This cover closes the belt case at the rear of a welding robot's elbow and supports the end of the belt-driven tube. Sizes run from the tube's axis and the case's rear face; right is as seen from inside the case, looking out to the rear. The case is round, of 92 mm radius, and runs out to 192 mm on the right, where it is about 119 mm high. Nine M5 threads hold the cover: five on a 172 mm circle at 30, 150, 210, 270 and 330° from the top toward the right, and four at 115 and 174 mm to the right, 54 mm above and below the axis. The tube's bearing, 78 mm across, stands 10 mm out of the case, carries about 400 N and must be free to shift endways. A bush with a spigot 68.06 mm across and 5 mm long is pressed in from outside. Spatter reaches the cover. 600 a year.

The bearing's place is fixed by the tube, so the cover must follow it. Its seat is 78.02 mm, loose enough for the outer ring to float, and 10.5 mm deep, which leaves 0.5 mm before the shoulder. The nine 5.5 mm holes let the cover settle on the bearing before the screws are tightened.

Behind the seat, 5.5 mm of metal holds the 68 mm bore for the bush. Together they make the plate 16 mm thick. It is milled from 6061 plate: the outline is flat, and bearing seat and bush bore need to be true to each other.

The screw heads lie 5.5 mm deep in counterbores, so none stands out to collect spatter. The outer edges are broken by 0.4 mm, and the cover is painted.

The model, in build123d:

```python
"""J4 cover."""

import math
from typing import NamedTuple
from build123d import *

J4_RISE = 215
DRAFT = 1
WIDE_GRIP = 0.02
LEAD = 0.5  # lead-in chamfer of seats and pilots
BREAK = 0.4  # chamfer of cut edges that a hand meets
PITCH = {3: 0.5, 4: 0.7, 5: 0.8, 6: 1, 8: 1.25, 10: 1.5, 12: 1.75, 16: 2}
CLEAR = {3: 3.4, 4: 4.5, 5: 5.5, 6: 6.6, 8: 9, 10: 11, 12: 13.5, 16: 18}
SINK = {3: 6, 4: 7.5, 5: 9.5, 6: 11, 8: 15, 10: 18, 12: 20}  # counterbores


def polar(r, angle):
    return r * math.cos(math.radians(angle)), r * math.sin(math.radians(angle))


def facing(way, *origin):
    """A plane that looks along a signed axis. Its x is the next axis in turn: y for X, z for Y, x for Z."""
    axis, sign = "XYZ".index(way[1]), 1 if way[0] == "+" else -1
    return Plane(origin, x_dir=[k == (axis + 1) % 3 for k in range(3)], z_dir=[sign * (k == axis) for k in range(3)])


UNDERSIDE = facing("-Z", 0, 0, 0)


class Holes(NamedTuple):
    """Holes that enter the plane at its points. Kind: drill, tap, ream or flat (flat-bottomed). Sink: a counterbore's diameter and depth. Mouth: the chamfer where they enter."""
    plane: Plane
    points: list
    d: float
    depth: float
    kind: str = "drill"
    sink: tuple = (0, 0)
    through: bool = False
    fine: float = 0
    mouth: float = 0

    @property
    def pitch(self):
        return self.fine or PITCH[self.d]

    def seats(self, lift=0):
        """Where screw heads bear: in the counterbores, or lifted by what they clamp."""
        return [self.plane.location * Pos(u, v, lift - self.sink[1]) for u, v in self.points]

    def threads(self):
        return [{"male": False, "d": self.d, "pitch": self.pitch, "from": list(a.position), "to": list(b.position)} for a, b in zip(self.seats(), self.seats(-self.depth))]

    @property
    def drilled(self):
        """Diameter and full depth of the drill that goes first."""
        if self.kind == "tap":
            return round((self.d - self.pitch) * 20 + 0.01) / 20, self.depth + 3 * self.pitch
        return (self.d - 0.2, self.depth + 1) if self.kind == "ream" else (self.d, self.depth)


def screw_holes(plane, points, size, depth, sunk=0):
    return Holes(plane, points, CLEAR[size], depth, "drill", (SINK[size], sunk) if sunk else (0, 0), True)


def drill(*patterns):
    """Cuts hole patterns into the part being built."""
    for holes in patterns:
        first, reach = holes.drilled
        outline = [(0, 0), (holes.d / 2, 0), (holes.d / 2, -holes.depth), (0, -holes.depth)]
        if not holes.through and holes.kind != "flat":
            outline[3:] = [(first / 2, -holes.depth), (first / 2, -reach)] * (first < holes.d) + [(0, -reach - first / 2 * math.tan(math.radians(20)))]
        if holes.sink[0]:
            outline[1:2] = [(holes.sink[0] / 2, 0), (holes.sink[0] / 2, -holes.sink[1]), (holes.d / 2, -holes.sink[1])]
        if holes.mouth:
            outline[1:2] = [(outline[1][0] + holes.mouth, 0), (outline[1][0], -holes.mouth)]
        with Locations(*[holes.plane.location * Pos(u, v) for u, v in holes.points]):
            add(turned(outline), mode=Mode.SUBTRACT)


class Seat(NamedTuple):
    """A bored seat that enters the plane at its origin."""
    plane: Plane
    d: float
    depth: float


def bore(*seats):
    """Cuts seats, each with its lead-in, into the part being built."""
    for plane, d, depth in seats:
        add(turned([(0, 0), (d / 2 + LEAD, 0), (d / 2, -LEAD), (d / 2, -depth), (0, -depth)], plane), mode=Mode.SUBTRACT)


def outline_of(points, plane=Plane.XY):
    """A sketch through corners (u, v), or (u, v, radius) where one is rounded."""
    with BuildSketch(plane) as sketch:
        twice_area = sum(a[0] * b[1] - a[1] * b[0] for a, b in zip(points, [*points[1:], points[0]]))
        Polygon(*[p[:2] for p in (points if twice_area > 0 else points[::-1])], align=None)
        for u, v, radius in (p for p in points if len(p) == 3):
            fillet(sketch.vertices().sort_by_distance((u, v))[0], radius)
    return sketch.sketch


def turned(points, plane=Plane.XY):
    """The solid that a half section (radius, height) sweeps about the plane's normal."""
    with BuildPart() as solid:
        revolve(outline_of(points, Plane(plane.origin, x_dir=plane.x_dir, z_dir=-plane.y_dir)), Axis(plane.origin, plane.z_dir))
    return solid.part


CASE_BACK = -2
CASE_R = 92
CASE_RIGHT = 192
CASE_HALF = 60
CASE_RIM = 12
CASE_FACE = facing("+Y", 0, CASE_BACK, J4_RISE)  # its x is up, its y to the right
CASE_POINTS = [polar(CASE_R - CASE_RIM / 2, a) for a in (30, -30, -90, 150, 210)] + [(v * (CASE_HALF - CASE_RIM / 2), u) for u in (115, CASE_RIGHT - 18) for v in (1, -1)]
CASE_TAPS = Holes(CASE_FACE, CASE_POINTS, 5, 12, "tap")


def case_outline(inset, y):
    with BuildSketch(facing("+Y", 0, y, J4_RISE)) as outline:
        Circle(CASE_R - inset)
        with Locations((0, (CASE_RIGHT - inset) / 2)):
            Trapezoid(2 * (CASE_HALF + 3 - inset), CASE_RIGHT - inset, 90 - DRAFT)
        fillet(outline.vertices().filter_by(lambda p: p.Y > 40), 11)
    return outline.sketch


BEARING_6812 = (60, 78, 10)
J4_COVER_THICK = 16
J4_COVER_OUT = Plane.XY.offset(J4_COVER_THICK)
J4_COVER_SEAT = Seat(UNDERSIDE, BEARING_6812[1] + WIDE_GRIP, BEARING_6812[2] + 0.5)  # the bearing floats in it, and centres the cover, which is screwed down while the belt is slack
J4_COVER_BORE = Seat(J4_COVER_OUT, 68, J4_COVER_THICK - J4_COVER_SEAT.depth)
J4_COVER_HOLES = screw_holes(J4_COVER_OUT, CASE_POINTS, CASE_TAPS.d, J4_COVER_THICK, 5.5)._replace(mouth=BREAK)


def j4_cover_outline():
    return CASE_FACE.to_local_coords(case_outline(0, CASE_BACK))


with BuildPart() as cover:
    extrude(j4_cover_outline(), amount=J4_COVER_THICK)
    chamfer(cover.faces().filter_by(Plane.XY).edges(), BREAK)
    bore(J4_COVER_SEAT, J4_COVER_BORE)
    drill(J4_COVER_HOLES)

result = cover.part
```
